- Lifts the cage's two latch flaps off a plug-in module, both together.
- Datum: x from the centre, y back from the nose's front, z from its underside; mm.
- Flaps rest ahead of shoulders at y 35.8 whose edges lie at x ±8.8. They must be lifted past these edges. Drag up to 6 N in all.
- Side channels: z 4 to 9.9, floors at x ±8.65 (y 8.9 to 26) and ±7.85 (to the shoulders at y 35.8); nothing beyond x ±9.17.
- Behind the shoulders: pockets z 5.7 to 8.2, opening into channels x 5.55 to 7.15, z 4.95 to 8.95.
- Nose: sides at x ±7.5, with lugs out to ±8.55 at y 0.8 to 2.45, below z 5.5; top at z 11.6. Room above it to z 12.4, back to y 7.1.
- Pivot pins, 1.2 across, stand out of the sides at y 2.5, z 10.3.
- Drive: a tooth each side, front face at y 4.7, z 9.1 to 10.3, moves forward 2.14 while sinking to z 7.8.
- Springs at x ±6.35, z 7.2 push rearward, 1.75 to 4.4 N each, from y 37.9.
- 200,000 a year.

Two separate strips could lift the flaps unevenly, so both arms hang on one bridge over the nose. The whole part is one progressive-die stamping in half-hard stainless 304, 0.4 thick, with inside bend radii of 0.4.

Each arm runs in its channel with its outer face at x 9.15. It dives inward to let the flap drop, then climbs a short ramp back to 9.15. Drawn forward, this crest lifts the flap 0.35 past the shoulder's edge.

The end turns inward as a hook for the spring. Its ears are 3.6 high, more than the 2.5 pocket, so they run behind the shells' walls and keep the arm from springing out.

In each cheek a 1.4 slot clears the pivot pin. It is open at the front and leads into a window for the tooth, whose front edge at y 4.7 takes the drive. The slot ends after 2.29 of travel, 0.15 more than the tooth uses.

The part in FreeCAD (millimetres):

```python
"""Slider."""

import FreeCAD as App
import Part
from FreeCAD import Vector
from math import cos, radians, sin, tan

HALF_W = 18.35 / 2
RECESS_Z = (4, 9.9)
PIVOT_Y, PIVOT_Z, FINGER_Y = 2.5, 10.3, (5, 6.1)
SWING = 60
PIN_D = 1.2
PIN_PLAY = 0.1
TOOTH_Y = 4.7
TOOTH_Z = (PIVOT_Z - 1.2, PIVOT_Z)
TAB_Y = FINGER_Y[1] + 0.2
TAB_Z = (7.3, 8.5)


def swung(y, z):
    """Where a point of the lever that carries the drive teeth lies once it has swung by SWING about the pivot pins."""
    along, up, angle = y - PIVOT_Y, z - PIVOT_Z, radians(SWING)
    return PIVOT_Y + along * cos(angle) + up * sin(angle), PIVOT_Z - along * sin(angle) + up * cos(angle)


STROKE = TOOTH_Y - swung(TOOTH_Y, TOOTH_Z[0])[0]
LUG_TOP, LUG_HEEL = swung(TAB_Y, TAB_Z[0]), swung(TAB_Y + 1.2, TAB_Z[0])
SLIDER_T, SLIDER_R, CHEEK_X, BRIDGE_Z, BRIDGE_Y = 0.4, 0.4, 7.8, 12.2, (0.8, 6.85)
NOTCH_X, NOTCH_DEPTH = 5.7, 1.9
ARM_Z, ARM_END, TIP_Z = (4.15, 9.75), 35.1, (5.85, 8.05)
ARM_X, HOOK_Y = 8.95, 38.1
EAR_X, EAR_Z = (5.7, 7.1), (5.15, 8.75)  # the hook's ears run behind a wall of each shell and keep the arm in
ARM_PATH = [(CHEEK_X, BRIDGE_Y[1]), (CHEEK_X, 7.5), (ARM_X, 8.6), (ARM_X, 29), (8.05, 36.05), (ARM_X, 36.8), (ARM_X, HOOK_Y), (EAR_X[0], HOOK_Y)]
SLOT_Z = (PIVOT_Z - PIN_D / 2 - PIN_PLAY, PIVOT_Z + PIN_D / 2 + PIN_PLAY)
TRAVEL = STROKE + 0.15
SLOT_END, WINDOW_Y, WINDOW_Z = PIVOT_Y + PIN_D / 2 + TRAVEL, 6.2, 7.2
CHEEK_Y, CHEEK_Z = LUG_HEEL[0] + TRAVEL + 0.2, LUG_TOP[1] + 0.2
CHEEK = [(BRIDGE_Y[0], SLOT_Z[1], 0.2), (SLOT_END, SLOT_Z[1], 0.5), (SLOT_END, TOOTH_Z[0] + 0.2, 0.5), (WINDOW_Y, TOOTH_Z[0] - 0.6, 0.5),
         (WINDOW_Y, WINDOW_Z, 0.2), (TOOTH_Y, WINDOW_Z, 0.2), (TOOTH_Y, SLOT_Z[0], 0.2), (BRIDGE_Y[0], SLOT_Z[0], 0.2), (BRIDGE_Y[0], CHEEK_Z, 0.7),
         (CHEEK_Y - 0.6, CHEEK_Z, 0.5), (CHEEK_Y, LUG_HEEL[1], 0.5), (CHEEK_Y, 3.1, 0.5), (BRIDGE_Y[1], 3.1, 0.3), (BRIDGE_Y[1], ARM_Z[0], 0.2)]
SPRING_END = HOOK_Y - SLIDER_T / 2

X, Y, Z = Vector(1, 0, 0), Vector(0, 1, 0), Vector(0, 0, 1)


def outline(u_axis, v_axis, corners):
    """A closed wire from corners (u, v, radius); the first corner is sharp."""
    points = [u_axis * u + v_axis * v for u, v, _ in corners]
    edges = []
    last = points[0]
    for i in range(1, len(corners)):
        point, radius = points[i], corners[i][2]
        if not radius:
            edges.append(Part.LineSegment(last, point).toShape())
            last = point
            continue
        back = (points[i - 1] - point).normalize()
        ahead = (points[(i + 1) % len(points)] - point).normalize()
        half = back.getAngle(ahead) / 2
        start = point + back * (radius / tan(half))
        middle = point + (back + ahead).normalize() * (radius / sin(half) - radius)
        end = point + ahead * (radius / tan(half))
        edges.append(Part.LineSegment(last, start).toShape())
        edges.append(Part.Arc(start, middle, end).toShape())
        last = end
    edges.append(Part.LineSegment(last, points[0]).toShape())
    return Part.Wire(edges)


def bent_strip(path, thickness, radius):
    """The corners of a strip along its middle line; radius is that inside the bends."""
    points = [Vector(x, y, 0) for x, y in path]
    runs = [(b - a).normalize() for a, b in zip(points, points[1:])]
    normals = [Vector(-run.y, run.x, 0) for run in runs]
    left, right = [], []
    for point, n0, n1 in zip(points, normals[:1] + normals, normals + normals[-1:]):
        shift = (n0 + n1) * (thickness / 2 / (1 + n0.dot(n1)))
        turn = n0.cross(n1).z
        if turn > 0:
            radii = radius, radius + thickness
        elif turn < 0:
            radii = radius + thickness, radius
        else:
            radii = 0, 0
        a, b = point + shift, point - shift
        left.append((a.x, a.y, radii[0]))
        right.append((b.x, b.y, radii[1]))
    return left + right[::-1]


def slider_side(root_z, arm_end, tip):
    """Cheek, arm and tip seen from the side, from the bridge round to the bridge."""
    return [(BRIDGE_Y[0], root_z, 0), *CHEEK, (arm_end, ARM_Z[0], 0.3), (arm_end, TIP_Z[0], 0.15), *tip,
            (arm_end, TIP_Z[1], 0.15), (arm_end, ARM_Z[1], 0.3), (BRIDGE_Y[1], ARM_Z[1], 0.2), (BRIDGE_Y[1], root_z, 0)]


middle = BRIDGE_Z - SLIDER_T / 2
bridge = Part.Face(
    outline(X, Z, bent_strip([(0, middle), (CHEEK_X, middle), (CHEEK_X, 0)], SLIDER_T, SLIDER_R))
).extrude(Y * BRIDGE_Y[1])
arm = Part.Face(outline(X, Y, bent_strip(ARM_PATH, SLIDER_T, SLIDER_R))).extrude(Z * (RECESS_Z[1] + 0.5))
side = Part.Face(
    outline(Y, Z, slider_side(BRIDGE_Z + 1, ARM_END, [(HOOK_Y + 1, z, 0) for z in TIP_Z]))
).extrude(X * (HALF_W + 1))

ears = []
for x in (-EAR_X[1], EAR_X[0]):
    ear = Part.makeBox(EAR_X[1] - EAR_X[0], SLIDER_T, EAR_Z[1] - EAR_Z[0], Vector(x, SPRING_END, EAR_Z[0]))
    along_y = [e for e in ear.Edges if abs(e.tangentAt(e.FirstParameter).y) > 0.9]
    ears.append(ear.makeFillet(0.2, along_y))

notch_start = Vector(-NOTCH_X, BRIDGE_Y[0], BRIDGE_Z)
notch_middle = Vector(0, BRIDGE_Y[0] + NOTCH_DEPTH, BRIDGE_Z)
notch_end = Vector(NOTCH_X, BRIDGE_Y[0], BRIDGE_Z)
notch = Part.Face(Part.Wire([
    Part.Arc(notch_start, notch_middle, notch_end).toShape(),
    Part.LineSegment(notch_end, notch_start).toShape(),
])).extrude(Vector(0, 0, -SLIDER_T))

half = bridge.fuse(arm).removeSplitter().common(side)
both = half.fuse(half.mirror(Vector(0, 0, 0), X)).removeSplitter()
result = both.multiFuse(ears).removeSplitter().cut(notch).removeSplitter()
Part.show(result)
```
